- Front end of a 130 mm servomotor: bolts to the machine and carries the fixed bearing. 3,000 a year, IP54.
- Datum: mounting face, z rearward; angles seen from the rear, connectors at 90°.
- Machine: 130 square flange; pilot 110 h7, 4 high; four M8 screws with 16 mm washers on a 145 circle at 45°.
- Bearing 62 x 16 starts at z = 9; seal 47 x 7 in front of it; shaft 30, with a circlip that turns between the two at z = 7.5 to 9 and sweeps 40.4 across.
- A steel ring, 88 across, clamps the bearing from z = 22.5. Three M4 screws from the front, each with a bonded seal 7 across and 1 thick under its head, draw it up (75 circle, 60° first); its 4 mm dowel sits at 0° and stands 6 forward.
- Housing at z = 35: bore 117, 9 deep; four M6 screws enter 11 mm (132 circle, 60° first); 4 mm dowel at 210°, radius 66, standing out 6.
- Winding ends reach z = 30 at radius 38 to 53, and radius 54 behind z = 41.5.
- Loads: 1,365 N radial, 522 N axial, 19.3 N m.

The bearing needs a thick, sound hub, and the outside is a cross that no plain turning gives. So I cast it in A356 in a steel mould, with 1° of draft outside and 2° in the core, then turn every seat and mill the four sides to 130 mm, which takes off their draft.

The flange is 14 mm thick. Behind it the corners are cut back to about 64.2 mm from the axis, because the M8 washers reach in to 64.5. A cored ring round the hub clears the winding and leaves an 11 mm front wall, pilot included.

The bearing seat is 61.99 mm, 0.01 tight, with a 55 mm shoulder that takes outward thrust. The hub ends at z = 22.3, 0.2 short of the clamp ring, so the screws load the bearing and not the hub. Their heads sink into the pilot's face.

The spigot is 116.92 mm, 0.08 loose in the housing, with an O-ring groove. The M6 threads are 13 mm long for 11 mm of screw.

The part in FreeCAD (millimetres):

```python
"""Front shield."""

import math
import FreeCAD as App
import Part
from FreeCAD import Vector

FRAME = 130
LOBE = 41.5  # half width of each arm of the cross
LOBE_R = 4
FRONT_DIAGONAL = 49
SHIELD_DRAFT, CORE_DRAFT = 1, 2
CAST_R = 3
FLANGE_T, FLANGE_D, FLANGE_CHAMFER = 14, 170, 1
MOUNT_PCD, MOUNT_D = 145, 9
PILOT_D, PILOT_H = 110, 4
RELIEF_W, RELIEF_DEPTH = 3, 0.4
FACE_RECESS_D, FACE_RECESS_DEPTH = 90, 0.5
SHAFT_GAP_D = 32.5
FRONT_L = 35
REGISTER = 0.08
PUSH = 0.01
LEAD_IN, EDGE_BREAK = 0.5, 0.3
CLEAR = {3: 3.4, 4: 4.5, 6: 6.6}  # ISO 273 clearance holes
TAP_DRILL = {3: 2.5, 4: 3.3, 6: 5}
FRONT_SPIGOT_D = 117
SPIGOT_L = 8.5
GROOVE_W = 2.1
GROOVE_DEPTH = 1.15
GROOVE_AT = 1.9
ROOM_R = 54.8  # the room for the end turns, at the spigot's mouth
TIE = 6
TIE_PCD = 132
TIE_ANGLE = 60
TIE_THREAD = 13
TIE_DRILLED = 16
DOWEL_ANGLE = 210
DOWEL_HOLE = 8
DOWEL_SLIP_D = 4.1
FRONT_BEARING = (30, 62, 16)
SEAL = (30, 47, 7)
FRONT_SEAT_D = FRONT_BEARING[1] - PUSH
X_SEAL = -1
X_FRONT_BEARING = 9
X_RETAINER = X_FRONT_BEARING + FRONT_BEARING[2]
RETAINER_RECESS = 2.5  # it is pushed over the outer ring, and rides there until it is screwed down
X_RETAINER_RIM = X_RETAINER - RETAINER_RECESS
X_FRONT_HUB = X_RETAINER_RIM - 0.2  # the retainer stops short of the hub, so that it clamps the outer ring
FRONT_HUB_R, FRONT_FLOOR, FRONT_SHOULDER_D = 43, 7, 55
RETAINER_PCD = 75
RETAINER_SINK_D = 8
X_RETAINER_SCREW = 5.5
HUB_DOWEL_D, HUB_DOWEL_MOUTH = 4.2, 6.2

UP, DOWN = Vector(0, 0, 1), Vector(0, 0, -1)


def polar(r, angle):
    return r * math.cos(math.radians(angle)), r * math.sin(math.radians(angle))


def ring_of(pcd, count, first):
    return [polar(pcd / 2, first + k * 360 / count) for k in range(count)]


def slope(angle):
    return math.tan(math.radians(angle))


def outline(corners):
    """A closed wire through corners (u, v), or (u, v, radius) where one is rounded."""
    points = [Vector(c[0], c[1], 0) for c in corners]
    bends = []
    for i, corner in enumerate(corners):
        p = points[i]
        if len(corner) == 2:
            bends.append((p, None, p))
            continue
        radius = corner[2]
        back = (points[i - 1] - p).normalize()
        ahead = (points[(i + 1) % len(points)] - p).normalize()
        half = back.getAngle(ahead) / 2
        reach = radius / math.tan(half)
        middle = p + (back + ahead).normalize() * (radius / math.sin(half) - radius)
        bends.append((p + back * reach, middle, p + ahead * reach))
    edges = []
    for i, (start, middle, end) in enumerate(bends):
        edges.append(Part.LineSegment(bends[i - 1][2], start).toShape())
        if middle is not None:
            edges.append(Part.Arc(start, middle, end).toShape())
    return Part.Wire(edges)


def turned(corners):
    """A half section (r, z), revolved about z."""
    face = Part.Face(outline(corners))
    face.rotate(Vector(0, 0, 0), Vector(1, 0, 0), 90)
    return face.revolve(Vector(0, 0, 0), UP, 360)


def four_times(quarter):
    return [(x * c - y * s, x * s + y * c, *r) for c, s in ((1, 0), (0, 1), (-1, 0), (0, -1)) for x, y, *r in quarter]


def blind_hole(d, depth, thread=0):
    """A drilled hole from z = 0 downward, with the drill's point; tapped at d over the length thread."""
    core = (TAP_DRILL[d] if thread else d) / 2
    tapped = [(d / 2, -thread), (core, -thread)] if thread else []
    return turned([(0, 0), (d / 2, 0), *tapped, (core, -depth), (0, -depth - core * slope(20))])


MOUNT_HOLES = ring_of(MOUNT_PCD, 4, 45)
TIE_HOLES = ring_of(TIE_PCD, 4, TIE_ANGLE)
DOWEL_AT = polar(TIE_PCD / 2, DOWEL_ANGLE)
RETAINER_HOLES = ring_of(RETAINER_PCD, 3, 60)
RETAINER_DOWEL = polar(RETAINER_PCD / 2, 0)


def shield_section(corner, length, z, inset=0):
    """The cross of a shield at its parting, from where it narrows by its draft over length; drawn at z, smaller by inset all round."""
    grow = length * slope(SHIELD_DRAFT)
    flat, lobe = FRAME / 2 + grow + 0.1 - inset, LOBE + grow / 2 - inset
    diagonal = corner + grow / 2 - inset * (math.sqrt(2) - 1)
    radius, root = LOBE_R + grow - inset, 1.5 + inset
    wire = outline(four_times([(flat, lobe, radius), (diagonal, lobe, root), (lobe, diagonal, root), (lobe, flat, radius)]))
    return wire.translated(Vector(0, 0, z))


def front_room(mouth):
    """The cored ring round the front bearing's hub, open as far as mouth."""
    lean, rim = slope(CORE_DRAFT), FRONT_L + SPIGOT_L
    return turned([(FRONT_HUB_R + (X_RETAINER - FRONT_FLOOR) * lean, FRONT_FLOOR, CAST_R), (ROOM_R - (rim - FRONT_FLOOR) * lean, FRONT_FLOOR, CAST_R),
                   (ROOM_R + (mouth - rim) * lean, mouth), (FRONT_HUB_R - (mouth - X_RETAINER) * lean, mouth)])


def spigot(d, z, way):
    """A spigot with its O-ring groove, standing on z toward way."""
    r, floor = (d - REGISTER) / 2, d / 2 - GROOVE_DEPTH
    steps = [(0, 0), (r, 0), (r, GROOVE_AT), (floor, GROOVE_AT), (floor, GROOVE_AT + GROOVE_W), (r, GROOVE_AT + GROOVE_W),
             (r, SPIGOT_L - LEAD_IN), (r - LEAD_IN, SPIGOT_L), (0, SPIGOT_L)]
    return turned([(radius, z + way * h) for radius, h in steps])


FRONT_BORES = [
    (FRONT_SEAT_D / 2 + LEAD_IN, X_FRONT_HUB), (FRONT_SEAT_D / 2, X_FRONT_HUB - LEAD_IN), (FRONT_SEAT_D / 2, X_FRONT_BEARING),
    (FRONT_SHOULDER_D / 2, X_FRONT_BEARING), (FRONT_SHOULDER_D / 2, X_FRONT_BEARING - 2), (SEAL[1] / 2 + LEAD_IN, X_FRONT_BEARING - 2),
    (SEAL[1] / 2, X_SEAL + SEAL[2]), (SEAL[1] / 2, X_SEAL), (SHAFT_GAP_D / 2, X_SEAL), (SHAFT_GAP_D / 2, -PILOT_H),
]

flange = Part.makeCylinder(FLANGE_D / 2, FLANGE_T)
flange = flange.makeChamfer(FLANGE_CHAMFER, [e for e in flange.Edges if e.BoundBox.ZMin > FLANGE_T - 0.01])
length = FRONT_L - FLANGE_T
cross = Part.makeLoft([shield_section(FRONT_DIAGONAL, length, FLANGE_T),
                       shield_section(FRONT_DIAGONAL, length, FRONT_L, length * slope(SHIELD_DRAFT))], True, True)
shield = flange.fuse(cross).removeSplitter()
shield = shield.common(Part.makeBox(FRAME, FRAME, FRONT_L, Vector(-FRAME / 2, -FRAME / 2, 0)))

# Pilot, with a relief at its root and a shallow recess in its face
r, recess = PILOT_D / 2, FACE_RECESS_DEPTH - PILOT_H
shield = shield.fuse(turned([(0, 0), (r, 0), (r, LEAD_IN - PILOT_H), (r - LEAD_IN, -PILOT_H), (FACE_RECESS_D / 2, -PILOT_H),
                             (FACE_RECESS_D / 2, recess), (0, recess)])).removeSplitter()
shield = shield.cut(turned([(r, 0), (r + RELIEF_W, 0), (r + RELIEF_W, RELIEF_DEPTH), (r, RELIEF_DEPTH)]))

# Spigot, room for the end turns, hub and its bores
shield = shield.fuse(spigot(FRONT_SPIGOT_D, FRONT_L, 1)).removeSplitter()
shield = shield.cut(front_room(FRONT_L + SPIGOT_L))
shield = shield.cut(Part.makeCylinder(FRONT_HUB_R + 1, FRONT_L, Vector(0, 0, X_FRONT_HUB)))
shield = shield.cut(turned([(0, X_FRONT_HUB), *FRONT_BORES, (0, -PILOT_H)]))

# Dowel hole in the hub, with a 90 degree countersink
at = Vector(*RETAINER_DOWEL, X_FRONT_HUB)
shield = shield.cut(blind_hole(HUB_DOWEL_D, DOWEL_HOLE).translated(at))
shield = shield.cut(Part.makeCone(HUB_DOWEL_MOUTH / 2, 0, HUB_DOWEL_MOUTH / 2, at, DOWN))

for x, y in MOUNT_HOLES:
    mouth = MOUNT_D / 2 + EDGE_BREAK
    shield = shield.cut(Part.makeCylinder(MOUNT_D / 2, FRONT_L + 1, Vector(x, y, -1)))
    shield = shield.cut(Part.makeCone(mouth, 0, mouth, Vector(x, y, 0), UP))

for x, y in RETAINER_HOLES:
    shield = shield.cut(Part.makeCylinder(CLEAR[4] / 2, FRONT_L, Vector(x, y, recess - 1)))
    shield = shield.cut(Part.makeCylinder(RETAINER_SINK_D / 2, X_RETAINER_SCREW - recess + 1, Vector(x, y, recess - 1)))

for x, y in TIE_HOLES:
    shield = shield.cut(blind_hole(TIE, TIE_DRILLED, TIE_THREAD).translated(Vector(x, y, FRONT_L)))
shield = shield.cut(blind_hole(DOWEL_SLIP_D, DOWEL_HOLE).translated(Vector(*DOWEL_AT, FRONT_L)))

result = shield.removeSplitter()
Part.show(result)
```
